Needed: the plate that closes a DN63 vacuum port, 600 a year.

Eight 6 mm balls push it from behind. Their tops stay in one plane, which is the datum. The port's seat, a flat ring Ø64.8 to Ø77.2, lies 7.5 mm ahead of it; the balls' carrier lies 1.6 mm behind.

During travel the plate must keep its O-ring (69 x 3.55 mm) off the seat. Then the balls roll 5 mm down, ending on a Ø60 circle at ±36° and ±60° from horizontal on both sides, and must drive the plate 1.25 mm forward and leave it locked.

A Ø5 dowel, 26 mm below centre, reaches 3 mm ahead of the datum. A Ø6 bush on the axis behind guides the plate. A leaf spring there draws the plate back by a 5 mm DIN 6799 clip, 16.35 mm behind the datum in travel. The opposite port's end, which the plate's rear must pass, is 19.5 mm behind.

Ring load is about 1 kN, plus 413 N of pressure. High vacuum, no grease.

Ring and pressure load each ball with up to 1,413 / 8 = 177 N. I leave the 304 unhardened and mill each race with the ball's own radius, so the load spreads over a 2.6 mm wide track.

A race starts in a pocket 1.55 mm deep, climbs at 20° over a rounded crest and ends on a level land 0.3 mm deep. The balls stop 0.3 mm past the crest, where seal load cannot roll them back.

The Ø81 disc is turned to 7.65 mm. Locked, it stands 0.15 mm off the seat, and the 2.6 mm deep groove squeezes the ring by 22.5%. The groove is a dovetail with a 3 mm mouth, narrower than the cord, so the ring stays in. One round opening lets the cutter in and vents the groove.

The dowel's blind hole is 5 mm deep and leaves 2.65 mm of metal. The Ø5.9 guide post, with its clip groove, is one piece with the disc.

CAD program (build123d, mm):

```python
"""Seal plate."""

from math import cos, radians, sin, tan
from build123d import *

CLIP_PLAY = 0.05
EDGE = 0.4
SEAT_Y = 13.5
OVERRUN = 5
SPREAD = 1.25
BALL = 6
BALL_R = 30
RAMP = 20
BALLS = [(i * BALL_R * cos(radians(a)), BALL_R * sin(radians(a)) + OVERRUN) for i in (-1, 1) for a in (-60, -36, 36, 60)]
RACE_H, RACE_L, CREST_R = 0.3, OVERRUN + 1, 7  # each ball rolls in a race of its own radius, from pocket to land
DISC_D, DISC_T, DISC_Y = 81, SEAT_Y - BALL + RACE_H, BALL - SPREAD - RACE_H
SEAL_T = DISC_T - 0.15  # locked, only its O-ring meets the seat
GATE_RING, GATE_CORD = 69, 3.55  # ISO 3601, squeezed 22.5%
GROOVE_H, GROOVE_MOUTH, GROOVE_ANGLE, GROOVE_VENT = 2.6, 3, 60, 6.1  # dovetail
GROOVE_R = (GATE_RING + GATE_CORD) / 2
GROOVE_FLOOR = GROOVE_MOUTH + 2 * GROOVE_H / tan(radians(GROOVE_ANGLE))
POST_D = 5.9
POST_L = 2 * DISC_Y + DISC_T
DOWEL_AT = -26
DOWEL_HOLE, DOWEL_DEPTH = 5.2, 5
LEAF_T = 0.7
LEAF_ARCH = 2.8
NEST_FLOOR = 2.4
CLIP_AT = 2 * DISC_Y + NEST_FLOOR + LEAF_ARCH + LEAF_T
CLIP = (5, 11, 0.7)
UP = (Align.CENTER, Align.CENTER, Align.MIN)


def ring(outside, inside, height, z=0):
    with BuildPart() as p:
        with BuildSketch(Plane.XY.offset(z)):
            Circle(outside / 2)
            if inside:
                Circle(inside / 2, mode=Mode.SUBTRACT)
        extrude(amount=height)
    return p.part


def rod(d, height, z=0):
    return ring(d, 0, height, z)


def rims(p, *circles):
    """The round edges given as (diameter, height)."""
    return [e for e in p.edges().filter_by(GeomType.CIRCLE) for d, z in circles
            if abs(e.radius - d / 2) < 0.001 and abs(e.arc_center.Z - z) < 0.001]


def ball_race():
    """The room that a ball sweeps: pocket, ramp, rounded crest and level land."""
    land = RACE_H - BALL / 2
    with BuildPart() as p:
        with BuildLine(Plane.YZ) as run:
            FilletPolyline((0, land + SPREAD), (-SPREAD / tan(radians(RAMP)), land), (-RACE_L, land), radius=CREST_R)
        ends = [Plane(run.wire() @ at, x_dir=(1, 0, 0), z_dir=run.wire() % at) for at in (0, 1)]
        with BuildSketch(ends[0]):
            Circle(BALL / 2)
        sweep(path=run.wire())
        with Locations(*ends):
            Sphere(BALL / 2)
    return p.part


def gate_disc(thick):
    """The disc: its back, with the ball races and the dowel's hole, lies on z = 0, in travel 1.55 mm behind the datum. +Z is forward, +Y up."""
    with BuildPart() as p:
        add(rod(DISC_D, thick))
        chamfer(rims(p, (DISC_D, 0), (DISC_D, thick)), EDGE)
        race = ball_race()
        with Locations(*BALLS):
            add(race, mode=Mode.SUBTRACT)
        with Locations((0, DOWEL_AT)):
            Cylinder(DOWEL_HOLE / 2, DOWEL_DEPTH, align=UP, mode=Mode.SUBTRACT)
    return p.part


with BuildPart() as p:
    add(gate_disc(SEAL_T))
    with BuildSketch(Plane.XZ), Locations((GROOVE_R, SEAL_T - GROOVE_H / 2)):
        Trapezoid(GROOVE_FLOOR, GROOVE_H, GROOVE_ANGLE)
    revolve(axis=Axis.Z, mode=Mode.SUBTRACT)
    with Locations((0, GROOVE_R, SEAL_T)):
        Hole(GROOVE_VENT / 2, GROOVE_H)  # lets the cutter in and vents the groove
    add(rod(POST_D, -POST_L))
    add(ring(POST_D, CLIP[0], CLIP[2] + CLIP_PLAY, -CLIP_AT - CLIP[2]), mode=Mode.SUBTRACT)

result = p.part
```
